- Lower case of a robot's mist unit: holds its electronics and carries basin and tank.
- Datum: case centre, z = 0 at the split line, y to the rear.
- Above: basin flange, 358 x 374 mm, underside at z = -2.5, with screw holes at (±122, ±120). Load 220 N.
- Below: deck at z = -146 with eight rubber feet, 26 mm wide and 4 mm high: one under each of the basin's screw holes and one round each post. Four 7.1 mm posts, tops at z = -138, at (0, ±150) and (±120, 0).
- Circuit board: holes at x = ±45, y = -133 and -83. Transducer driver with heat sink: holes at (±98, ±35).
- Cable socket on the deck at (70, 135): flange 20 mm wide and 3 mm thick, and above it a 15 mm body up to z = -132. Hose sleeve, 40 mm, at (-104, 81).
- Front: control potentiometer at z = -60, 10 mm bush, 2.8 mm lug 10.5 mm beside it, with a 129 x 90 x 2 mm panel round it.
- A fan draws cooling air through the case. Spills are possible.
- 1,000 a year.

Posts, bosses, a kerb and a panel seat in one box call for injection moulding. ABS is tough and looks good unpainted, and no liquid stands in it. Walls are 3 mm with 0.6 degrees of draft, and the mould opens downwards and upwards.

Four hollow towers carry the basin. They are cored from below, which leaves about 2.5 mm of wall and avoids sink marks. Each ends in a post for a tapping screw. At 55 N each, the post's narrowest 38 mm² sees 1.5 MPa.

Between board and heat sink, 25 slots of 28 x 4 mm let cooling air in and spilled liquid out. Board and driver stand on 9 mm bosses above any puddle, and an 8 mm kerb surrounds the cable socket. The panel's seat has a raised rim, so the panel ends flush with it. A slide in the mould forms this seat.

The model, in build123d:

```python
"""Lower housing."""

import functools
import math
from build123d import *

BELLY = 105  # floor to the top of the chassis plate
BASE_H = 253
SHEET = 2
DECK_H = 28
DECK_TOP = BASE_H + DECK_H
SLEEVE_AT = (-104, 126)
SLEEVE_D = 40
ATOMIZER_Y, SPLIT = 45, 532
CASE_W, CASE_L, BEVEL = 180, 188, 20  # half sizes, and the bevel of the edges
LOWER_H = 142
LOWER_R = 45
WALL, DRAFT = 3, 0.6  # the upright faces lean by the draft
LEAN = math.tan(math.radians(DRAFT))
CORNER_R = WALL / 2  # where moulded walls meet in an inside corner
FLOOR_Z = WALL - LOWER_H
FOOT_H = SPLIT - LOWER_H - BELLY - DECK_TOP
FEET, FOOT_POST_D, FOOT_POST_L = [(0, -150), (0, 150), (-120, 0), (120, 0)], 7.1, 10  # on M4 clinch standoffs
FOOT_POST_TOP = FOOT_POST_L - SHEET - FOOT_H - LOWER_H
PANEL_W = 129
PANEL_H = 90
KNOB_Z = -60
PANEL_SINK = 0.5
POT_LUG = [(10.5, 0)]  # keeps the potentiometer from turning at its end stops
TOWERS = [(s * 122, t * 120) for s in (-1, 1) for t in (-1, 1)]
TOWER_D, KERB_D = 24, 32  # at their roots
INLET_AT = (70, 135)
MIST_BOARD_Y = -108
MIST_HOLES = [(s * 45, t * 25) for s in (-1, 1) for t in (-1, 1)]
OSCILLATOR_SCREWS = [(s * 98, t * 35) for s in (-1, 1) for t in (-1, 1)]
BASIN_T = 2.5
X_PLUS = (1, 0, 0)
CUT = Mode.SUBTRACT


def level(z):
    return Plane.XY.offset(z)


def block(xs, ys, zs, mode=Mode.ADD):
    with Locations((sum(xs) / 2, sum(ys) / 2, sum(zs) / 2)):
        Box(abs(xs[1] - xs[0]), abs(ys[1] - ys[0]), abs(zs[1] - zs[0]), mode=mode)


def raise_up(sketch, plane, amount, taper, mode):
    """Extrudes along the plane's normal, or against it; a positive taper narrows on the way."""
    for face in sketch.faces():
        way = plane.z_dir * math.copysign(1, amount)
        extrude(face if face.normal_at().dot(way) > 0 else -face, abs(amount), taper=taper, mode=mode)


def pad(plane, us, vs, amount, radius=0, taper=0, mode=Mode.ADD):
    """A rectangle from us[0] to us[1] and vs[0] to vs[1], with round corners, extruded."""
    with BuildSketch(plane) as outline:
        with Locations((sum(us) / 2, sum(vs) / 2)):
            if radius:
                RectangleRounded(us[1] - us[0], vs[1] - vs[0], radius)
            else:
                Rectangle(us[1] - us[0], vs[1] - vs[0])
    raise_up(outline.sketch, plane, amount, taper, mode)


def slots(plane, spots, length, width, amount, angle=0, taper=0, mode=Mode.ADD):
    with BuildSketch(plane) as outline:
        with Locations(*spots):
            SlotOverall(length, width, rotation=angle)
    raise_up(outline.sketch, plane, amount, taper, mode)


def rounds(plane, spots, d, amount, taper=0, mode=Mode.ADD):
    """Bosses or pins of diameter d on the plane; a positive taper narrows them on their way."""
    way, far = plane.z_dir * math.copysign(1, amount), d / 2 - abs(amount) * math.tan(math.radians(taper))
    with Locations(*[Plane(plane.from_local_coords(spot), z_dir=way).location for spot in spots]):
        if taper:
            Cone(d / 2, far, abs(amount), align=(Align.CENTER, Align.CENTER, Align.MIN), mode=mode)
        else:
            Cylinder(d / 2, abs(amount), align=(Align.CENTER, Align.CENTER, Align.MIN), mode=mode)


def holes(plane, spots, d, amount, taper=0):
    rounds(plane, spots, d, amount, taper, CUT)


def rims(part, z, spots, d):
    """The edges of round features of diameter d where they meet the level z."""
    return [e for e in part.edges() if abs((e @ 0.5).Z - z) < 0.4 and any(all(abs(math.dist(tuple(e @ u)[:2], spot) - d / 2) < 0.3 for u in (0.2, 0.5, 0.8)) for spot in spots)]


MIDDLE = [(0, 0)]


def both(size, middle=0):
    return (middle - size, middle + size)


def shifted(spots, dx=0, dy=0):
    return [(x + dx, y + dy) for x, y in spots]


def case_form(height, radius, inset, about):
    """One half of the case, from the split line: two far edges are rounded, and the two faces across them are bevelled all round."""
    way = Axis.X if about == "x" else Axis.Y
    with BuildPart() as form:
        pad(level(0), both(CASE_W - inset), both(CASE_L - inset), height - math.copysign(inset, height), taper=DRAFT)
        fillet([e for e in form.edges().filter_by(way) if abs(e.center().Z) > 1], radius - inset)
        ends = form.faces().sort_by(way)
        chamfer([e for face in (ends[0], ends[-1]) for e in face.edges() if abs(e.center().Z) > 1], BEVEL - inset * (2 - math.sqrt(2)))
        if inset == WALL:  # the inside: both edges of each bevel are rounded
            fillet([e for e in form.edges() if abs(e.center().Z) > 1 and abs((e % 0.5).dot(way.direction)) < 0.5], CORNER_R)
    return form.part


@functools.cache
def lower_form(inset):
    return case_form(-LOWER_H, LOWER_R, inset, "y")


def case_front(z):
    """The drafted front face at a height, facing out."""
    return Plane((0, abs(z) * LEAN - CASE_L, z), x_dir=X_PLUS, z_dir=(0, -1, math.copysign(LEAN, z)))


def sleeve_way():
    with BuildPart() as way:
        rounds(level(-LOWER_H), shifted([SLEEVE_AT], dy=-ATOMIZER_Y), SLEEVE_D + 4, 3 * WALL, taper=3)
    return way.part


floor, face = level(FLOOR_Z), case_front(KNOB_Z)
vents = [(x, -58) for x in range(-108, 109, 9)]
with BuildPart() as housing:
    add(lower_form(0))
    add(lower_form(WALL), mode=CUT)
    block(both(CASE_W + 1), both(CASE_L + 1), (-BASIN_T, 1), CUT)
    # Hollow towers carry the basin
    rounds(floor, TOWERS, TOWER_D, -16 - FLOOR_Z, taper=2)
    holes(level(-LOWER_H), TOWERS, 19, LOWER_H - 19, taper=2)
    rounds(level(-16), TOWERS, 8, 16 - BASIN_T, taper=1)
    holes(level(-BASIN_T), TOWERS, 2.9, -13, taper=0.5)
    # Floor: board bosses, feet, a kerb round the socket, and air inlets between board and heat sink that also drain it
    mounts = shifted(MIST_HOLES, dy=MIST_BOARD_Y) + OSCILLATOR_SCREWS
    rounds(floor, mounts, 6.5, 9, taper=1)
    holes(level(FLOOR_Z + 9), mounts, 2.4, -9.5, taper=0.5)
    rounds(floor, FEET, 14, FOOT_POST_TOP - FLOOR_Z, taper=10)
    holes(level(FOOT_POST_TOP), FEET, FOOT_POST_D + 1.4, -LOWER_H - FOOT_POST_TOP, taper=1)
    slots(floor, vents, 28, 4, -WALL, angle=90, taper=3, mode=CUT)
    rounds(floor, [INLET_AT], KERB_D, 8, taper=1)
    holes(level(FLOOR_Z + 8), [INLET_AT], 26.5, -8 - WALL, taper=1)
    add(sleeve_way(), mode=CUT)
    fillet(rims(housing, FLOOR_Z, TOWERS, TOWER_D) + rims(housing, FLOOR_Z, [INLET_AT], KERB_D), CORNER_R)
    # Rim of the control panel, and the potentiometer's holes
    pad(face.offset(-0.5), both(PANEL_W / 2 + 3), both(PANEL_H / 2 + 3), 2, radius=5, taper=10)
    pad(face.offset(-PANEL_SINK), both(PANEL_W / 2 + 0.3), both(PANEL_H / 2 + 0.3), 3, radius=2, taper=-5, mode=CUT)
    holes(face, MIDDLE, 10.3, -WALL, taper=2)
    holes(face, POT_LUG, 3.3, -WALL, taper=2)

result = housing.part
```
